Air and screw hoses come down to a moving slide and are tied to a small shelf, so that they don't drag on the mechanism. The shelf needs a support at the slide's edge.

- Mounting face: the slide's side, a vertical strip 12 mm high. Two M5 x 35 screws, 22 mm apart, enter at its mid-height; that line is the datum. Their threads begin 12 mm behind the face.
- The shelf's underside is 126 mm above the datum, and the shelf is 12 mm thick. Two M5 screws come down through it, 22 mm apart, 8 mm out from the mounting face and directly above the lower pair. They reach about 9 mm below it.
- The hoses are tied to the shelf 54 mm out from the mounting face, and pull with up to 30 N in any direction.
- 12 a year; indoor air.

The post is a short cantilever on a narrow foot. I mill it from one bar of 6061, 52 x 16 x 136 mm, so there is no joint between foot and top.

The lower screws sit 10 mm above its bottom end, in counterbores 5.4 mm deep. That leaves 10.6 mm under the heads, and with the 12 mm strip about 12 mm of each screw enters its thread. The upper threads are 12 mm deep, centred in the 16 mm thickness.

The worst pull is outward and down at the shelf's top. The ties lie 54 mm out and 144 mm above the strip's lower edge, which is a lever of 154 mm. The strip offers the screws only 6 mm, so each takes 30 x 154 / 6 / 2 = 385 N. An M5 holds that easily, but the low strip, not the post, is the weak place. The post itself bends only about 0.02 mm.

CAD program (CadQuery, mm):

```python
"""Post, drawn from a lower corner of its mounting face: y points out from the slide, z up, and the datum, the line of the lower screws, is at z = 10."""

import math
import cadquery as cq

PITCH = {3: 0.5, 4: 0.7, 5: 0.8, 6: 1}
CLEARANCE = {3: 3.4, 4: 4.5, 5: 5.5, 6: 6.6, 8: 9}
COUNTERBORE = {3: (6, 3.4), 5: (9.5, 5.4), 6: (11, 6.5), 8: (14, 8.5)}  # diameter, depth
POINT = math.tan(math.radians(31)) / 2  # length of a 118 degree drill point, per mm of diameter
BLOCK_H = 21
SEAT_DEPTH = 1
BASE_T = 12
TABLE_T = 16
TABLE_AT = cq.Vector(198, 0, BASE_T - SEAT_DEPTH + BLOCK_H)
TABLE_TOP_Z = TABLE_AT.z + TABLE_T
BED_W = 72
BED_T = 12
RISER_H = 36
BED_AT = cq.Vector(28, 0, TABLE_TOP_Z + RISER_H)
BED_MID_Z = BED_AT.z + BED_T / 2
SENSOR_RAIL_AT = cq.Vector(130, BED_W / 2, BED_AT.z)
SENSOR_RAIL_W = 12
POST_W = 52
POST_T = 16
POST_H = 136
POST_AT = cq.Vector(469, SENSOR_RAIL_AT.y + SENSOR_RAIL_W, 80)
POST_SCREW_XS = (484, 506)
SHELF_SCREWS = [(x, POST_AT.y + POST_T / 2) for x in POST_SCREW_XS]


def tapped(d, depth):
    """A tapped hole from its mouth down, with its pilot hole and drill point."""
    core, pilot = d - PITCH[d], depth + 2.5 * PITCH[d]
    return (
        cq.Workplane("XZ")
        .polyline(
            [
                (0, 0),
                (d / 2, 0),
                (d / 2, -depth),
                (core / 2, -depth),
                (core / 2, -pilot),
                (0, -pilot - POINT * core),
            ]
        )
        .close()
        .revolve(360, (0, 0, 0), (0, 1, 0))
        .val()
    )


shelf_hole = tapped(5, 12)

post = (
    cq.Workplane("XY")
    .box(POST_W, POST_T, POST_H, centered=False)
    # the ZX plane looks along +Y and takes its points as (z, x)
    .copyWorkplane(cq.Workplane("ZX", origin=(0, POST_T, 0)))
    .pushPoints([(BED_MID_Z - POST_AT.z, x - POST_AT.x) for x in POST_SCREW_XS])
    .cboreHole(CLEARANCE[5], *COUNTERBORE[5])
    .copyWorkplane(cq.Workplane("XY", origin=(0, 0, POST_H)))
    .pushPoints([(x - POST_AT.x, y - POST_AT.y) for x, y in SHELF_SCREWS])
    .eachpoint(lambda loc: shelf_hole.moved(loc), combine="cut")
)

result = post
```
